- One sits at each end of a magnet rotor. It closes off the row of magnets, and gives metal that can be removed to balance the rotor.
- Shaft seat: 17.02 mm, ground. The ring must stay put by itself.
- Magnets: a ring 30 mm across, flush with the core's ends. A glass tape is wound over them, and needs 2.5 mm of the ring to grip on.
- Length: up to 4 mm at each end of the core; the shaft's shoulder in front is placed to suit. Fixed parts around it leave a bore of 31.5 mm, and the tape adds 0.5 to the diameter.
- Rotor: 0.44 kg, 3000 rpm; at most 3.5 g mm of unbalance may be left.
- 40,000 a year.

The ring touches the magnets' ends, so steel would short their field from pole to pole. Brass doesn't, and at three times aluminium's density it gives more correction for each hole. It is turned from tube, so little of the middle is wasted.

The outside is 30 mm, level with the magnets, so the tape runs across without a step. It is 3.2 mm thick, with a 0.3 mm chamfer at both outer edges. That leaves 2.6 for the tape and is within the 4 allowed; 3 mm would leave 2.4, 0.1 too little. The shaft's shoulder goes 3.2 mm in front of the core to suit. The tape's designer is asked to let it reach 2.8 mm past the magnets, as it only grips beyond the inner chamfer.

A spot drilled 3 mm wide and 2 deep takes out 0.12 g. At 12 mm from the axis that corrects 1.4 g mm, a step fine enough to bring the rotor under its limit.

The bore is 16.98 mm, a press of 0.04 on the seat, with chamfers on both sides so the ring can go on either way round.

The model, in CadQuery:

```python
"""Balance ring. Closes the row of magnets; it is spot-drilled when the rotor is balanced."""

import cadquery as cq

core_d = 24.6
core_bore = 17
magnet_h = 2.7
magnet_d = core_d + 2 * magnet_h
ring_t = 3.2  # leaves 2.6 for the tape between the chamfers
core_grip = 0.02
ring_grip = 0.04

ring_bore = core_bore + core_grip - ring_grip

result = (
    cq.Workplane("XY")
    .circle(magnet_d / 2)
    .circle(ring_bore / 2)
    .extrude(ring_t)
    .faces("<Z or >Z")
    .edges()
    .chamfer(0.3)
)
```
